This block sits on a tow arm and cradles the ring of a drawbar eye between a wall and a tow pin.

Datum: the pin's axis on the arm's top face; u toward the arm's tip, v up, mm.

- Ring: 30 thick, round section, its front part centred near u -30. The trailer backs it against a wall, pushing up to 2,400 N, and rests 250 N on the block.
- The arm tows 26° below level and must sink away without dragging the eye.
- Lock bolt: 12 diameter, axis v 48, sliding along u; it passes 2 above the ring. Its bush is 18 outside and 17 deep, entering from the pivot side.
- Tow pin: 17 seat with a 1 mm root fillet, pulling up to 2,400 N.
- A proximity switch, M8 × 1, looks up at the ring from u -29, 12 off centre.
- The arm is 54 wide and 8 thick here; on the pivot's side of u -46, only its middle 26 is free below. Open air; 60 a year.

The heights follow from the bolt: 48 less its 6 mm radius, 2 mm of play and the 30 mm ring leaves a floor 10 mm thick. Wall, floor, bolt guide and pin seat must stay true to each other, so one piece is milled from stainless 304, which needs no coating that the ring would scrape off.

It is 113 long, 40 wide and 66 high. The wall's foot stands at u -44.5, which gives the ring about 3 mm of play along the arm. The wall leans back 17°, so it moves clear as the arm sinks. At its foot it is 46.5 mm thick, ample for 2,400 N and for the bolt's bore. An 8 mm radius joins it to the floor.

The profile is cut with the block on its side. Two M8 threads, 14 mm deep from below, hold it to the arm. The pin's seat is reamed to H7 and countersunk to clear the root fillet. The switch's thread goes right through the floor.

The part in FreeCAD (millimetres):

```python
"""Catch block. The drawbar's eye lies on its floor, between the wall and the tow pin, under the bolt. x counts from the arm's pivot, so it is u + 296. z = 0 lies on the arm's top face; BOLT_V and TONGUE_V count from the pivot, 34 lower."""

import math
import FreeCAD as App
import Part
from FreeCAD import Vector

UP = Vector(0, 0, 1)
PITCH = {3: 0.5, 4: 0.7, 5: 0.8, 6: 1, 8: 1.25, 10: 1.5, 12: 1.75, 16: 2}
TAP_DRILL = {3: 2.5, 4: 3.3, 5: 4.2, 6: 5, 8: 6.8, 10: 8.5, 12: 10.2}
PROXIMITY_D = 8
PLATE_T = 8
TONGUE_V = 26
TONGUE_TOP = TONGUE_V + PLATE_T
BLOCK_U, BLOCK_SIZE, CATCH_FLOOR, CATCH_R = 205, (113, 40, 66), 10, 8
WALL_U, WALL_LEAN = 251.5, 17  # the wall leans away from the eye, so that the sinking arm comes free of it
CATCH_U = 267
TOW_U = 296
TOW_SEAT = 17
TOW_ROOT_R = 1
BLOCK_SCREWS, BLOCK_SCREW_DEPTH = (215, 233), 14
BOLT_V = 82
BOLT_HOLE, BOLT_BUSH_D, BOLT_BUSH_L = 12.2, 18, 20
SENSOR_X = 12
CHAMFER = 3


def holes(places, d, depth, way=UP):
    """Cylinders to cut, from each place along way."""
    return [Part.makeCylinder(d / 2, depth, place, way) for place in places]


def blind_threads(places, size, depth):
    """Tapped to that depth, and drilled three pitches deeper."""
    return holes(places, size, depth) + holes(places, TAP_DRILL[size], depth + 3 * PITCH[size])


long, wide, high = BLOCK_SIZE
lean = math.radians(WALL_LEAN)
end, brow = BLOCK_U + long, WALL_U - (high - CATCH_FLOOR) * math.tan(lean)
bore = Vector(BLOCK_U, 0, BOLT_V - TONGUE_TOP)


def point(x, z):
    """A point of the outline, on the block's side."""
    return Vector(x, -wide / 2, z)


# The fillet between floor and wall
reach = CATCH_R * math.tan((math.pi / 2 - lean) / 2)
middle = math.radians(270 - (90 - WALL_LEAN) / 2)
floor_end = point(WALL_U + reach, CATCH_FLOOR)
fillet_middle = point(
    WALL_U + reach + CATCH_R * math.cos(middle),
    CATCH_FLOOR + CATCH_R + CATCH_R * math.sin(middle),
)
wall_start = point(WALL_U - reach * math.sin(lean), CATCH_FLOOR + reach * math.cos(lean))

sides = Part.makePolygon([
    wall_start,
    point(brow + CHAMFER * math.sin(lean), high - CHAMFER * math.cos(lean)),
    point(brow - CHAMFER, high),
    point(BLOCK_U + CHAMFER, high),
    point(BLOCK_U, high - CHAMFER),
    point(BLOCK_U, 0),
    point(end, 0),
    point(end, CATCH_FLOOR - CHAMFER),
    point(end - CHAMFER, CATCH_FLOOR),
    floor_end,
])
outline = Part.Wire(sides.Edges + [Part.Arc(floor_end, fillet_middle, wall_start).toShape()])
block = Part.Face(outline).extrude(Vector(0, wide, 0))

cuts = holes([bore], BOLT_HOLE, long, Vector(1, 0, 0))
cuts += holes([bore], BOLT_BUSH_D, BOLT_BUSH_L - 2, Vector(1, 0, 0))  # H7 for the bolt's bush
cuts += blind_threads([Vector(u, 0, 0) for u in BLOCK_SCREWS], 8, BLOCK_SCREW_DEPTH)
cuts += holes([Vector(CATCH_U, SENSOR_X, 0)], PROXIMITY_D, CATCH_FLOOR + CATCH_R)  # M8 x 1 for the sensor
# H7 for the tow pin, countersunk to clear its fillet
cuts += holes([Vector(TOW_U, 0, 0)], TOW_SEAT, CATCH_FLOOR)
cuts.append(Part.makeCone(
    TOW_SEAT / 2, TOW_SEAT / 2 + TOW_ROOT_R, TOW_ROOT_R, Vector(TOW_U, 0, CATCH_FLOOR - TOW_ROOT_R)
))
for tool in cuts:
    block = block.cut(tool)

result = block.removeSplitter()
Part.show(result)
```
